This is the housing of a small shut-off valve that hangs in an air line on the wrist and is turned by hand. Pressure runs from -60 to +150 kPa.

Datum: where the plug's axis (z, lever upward) crosses the air line (x).

- Plug: greased acetal, 1:7 taper, 6.8 mm across at z 0 and narrower downward, with a 2.4 mm cross hole.
- Two lugs under the lever, each 26° wide, 5.3 mm in radius and centred on ±y when open, reach down to z 4.8. The plug may settle by up to 0.8 mm. The lever turns 90° anticlockwise to shut, and must stop at both ends.
- A spring, 8.4 mm across, pushes up against this part at z -3 with 21 N, to draw the plug down.
- Soft 6 x 4 mm tubes come from both sides along x and carry the valve.
- 100,000 a year.

The plug is acetal, so I make the body of polypropylene: two unlike plastics slide on each other with less wear. It is injection-moulded, with the tapered seat formed by one core and each airway by a side core.

The barrel is 11.4 mm across and runs from z -5 to 7, which leaves 2.3 mm of wall round the seat at the air line. The seat ends at z -3, in a 9 mm counterbore. The step between them is the spring's seat, and the counterbore keeps the spring centred.

For the stops I cut two sectors of 116° out of the rim, down to z 4. A 26° lug can turn just 90° in each, and the lugs only just reach the floor when the plug has settled by the full 0.8 mm. The two blocks left standing are the stops.

A barb on either side, 7 mm long with a 4.8 mm crest, grips the tube's 4 mm bore. The airways start at 2 mm, inside the plug's 2.4 mm hole.

The model, in build123d:

```python
"""Valve body."""

import math
from functools import cache
from build123d import *

DRAFT = 1  # degrees
TAPER = math.tan(math.radians(DRAFT))
BARB_D, BARB_CREST, BARB_TIP, BARB_L, BARB_CONE, AIRWAY = 4.4, 4.8, 4.1, 7, 3, 2
BARREL_D, BARREL_UP, BARREL_DOWN = 11.4, 7, 5
PLUG_D = 6.8
PLUG_CONE = 4.1
SEAT_END = -3
SPRING_ROOM = 9
LUG_H, LUG_ARC, LUGS = 3, 26, (90, 270)  # quarter-turn stops


def outline(points):
    with BuildSketch() as sketch:
        with BuildLine():
            Polyline(*points, close=True)
        make_face()
    return sketch.face()


def turned(points, axis=Axis.X):
    """A solid of revolution from (along, radius) points."""
    with BuildPart() as part:
        with BuildSketch(Plane.XY if axis == Axis.X else Plane.XZ):
            add(outline(points if axis == Axis.X else [(r, z) for z, r in points]))
        revolve(axis=axis)
    return part.part


def post(d, z0, z1, draft=DRAFT):
    """A round pin or boss on the z axis, d across at z0 and narrower at z1."""
    return turned([(z0, 0), (z0, d / 2), (z1, d / 2 - abs(z1 - z0) * math.tan(math.radians(draft))), (z1, 0)], Axis.Z)


def barb(root):
    """A barb for 6 x 4 tube along +x, from the axis to BARB_L beyond root."""
    tip = root + BARB_L
    return turned([(0, 0), (0, BARB_D / 2), (tip - BARB_CONE, BARB_D / 2), (tip - BARB_CONE, BARB_CREST / 2), (tip, BARB_TIP / 2), (tip, 0)])


def airway(root, beyond=0):
    """The bore of such a barb."""
    tip = root + BARB_L + beyond
    return turned([(0, 0), (0, AIRWAY / 2), (tip, AIRWAY / 2 + tip * math.tan(math.radians(0.6))), (tip, 0)])


def barrel():
    return turned([(-BARREL_DOWN, 0), (-BARREL_DOWN, BARREL_D / 2 - BARREL_DOWN * TAPER), (0, BARREL_D / 2), (BARREL_UP, BARREL_D / 2 - BARREL_UP * TAPER), (BARREL_UP, 0)], Axis.Z)


def plug_taper(top=BARREL_UP, bottom=SEAT_END):
    return post(PLUG_D + 2 * top * math.tan(math.radians(PLUG_CONE)), top, bottom, PLUG_CONE)


def sector(start, arc, z0, z1, radius):
    with BuildPart() as part:
        with Locations(Pos(0, 0, z0) * Rot(0, 0, start)):
            Cylinder(radius, z1 - z0, arc_size=arc, align=(Align.NONE, Align.NONE, Align.NONE))
    return part.part


@cache
def make_valve_body():
    with BuildPart() as body:
        add([barrel(), barb(BARREL_D / 2), Rot(0, 0, 180) * barb(BARREL_D / 2)])
        add([plug_taper(), post(SPRING_ROOM, -BARREL_DOWN, SEAT_END), airway(BARREL_D / 2), Rot(0, 0, 180) * airway(BARREL_D / 2)], mode=Mode.SUBTRACT)
        add([sector(lug - LUG_ARC / 2, 90 + LUG_ARC, BARREL_UP - LUG_H, BARREL_UP, BARREL_D) for lug in LUGS], mode=Mode.SUBTRACT)
    return body.part


result = make_valve_body()
```
